Crosspiece for the end of a cargo bed; the same part must serve front and rear. It gathers the load from the bed's two side channels and passes it to two posts below.

Positions are from the bed's centre line. The channels butt against it with their centres at 412 mm on each side. The 40 mm square posts stand at 142 mm at the front end and at 313.5 mm at the rear. A gate hangs on lugs on its outer face, at the middle and 440 mm to each side. The floor sheet lies on top, with 6 mm screw holes at the middle and 250 mm to each side. The drop sides' inner faces are at 470 mm.

Each channel brings 0.6 kN standing, and three times that in jolts. It lives outdoors. 200 a year.

The front end is the hard case. The channel's 1.8 kN acts 250 mm outside the post's face, so the member sees 450 Nm there.

A 25 x 50 x 1.5 mm tube set upright has about 2,700 mm³, which gives 167 MPa at the post's face. Between the posts the moment can reach 1.8 kN x 270 mm = 486 Nm, and there the middle pilot hole weakens the top wall, which is in tension. About 2,490 mm³ is left, which gives 195 MPa. Mild steel at 235 MPa carries that, and the upright face takes channels on one side and hinge lugs on the other.

It is sawn to 934 mm, so 3 mm stays free to each drop side. The posts' places differ between front and rear, but they are only welded on underneath, so one part does for both ends.

Three pilot holes of 3.8 mm go through the top wall only, at the middle and 250 mm to each side, for 4.8 mm self-tapping floor screws. They are drilled in a jig, and the bottom wall stays whole.

The model, in OpenSCAD:

```openscad
// End member. z runs along it from one sawn end, so the bed's centre line is at z = 467; y points up.

$fn = 96;

// A sawn length of stock along z, with both ends square.
// holes: [z, diameter], through the +y wall.

END_TUBE_W = 25;
END_TUBE_H = 50;
END_TUBE_WALL = 1.5;
END_TUBE_R = 2.5;
FRAME_X = 467;
END_SCREW_X = [-250, 0, 250];
PILOT_D = 3.8;
length = 2 * FRAME_X;
holes = [for (x = END_SCREW_X) [FRAME_X + x, PILOT_D]];

over = 60;

module rectangle_rounded(w, h, r) {
    offset(r = r)
        square([w - 2 * r, h - 2 * r], center = true);
}

module box_section(w, h, wall, r) {
    difference() {
        rectangle_rounded(w, h, r);
        rectangle_rounded(w - 2 * wall, h - 2 * wall, r - wall);
    }
}

difference() {
    linear_extrude(height = length)
        box_section(END_TUBE_W, END_TUBE_H, END_TUBE_WALL, END_TUBE_R);

    for (hole = holes)
        translate([0, 0, hole[0]])
            rotate([-90, 0, 0])
                cylinder(d = hole[1], h = over);
}
```
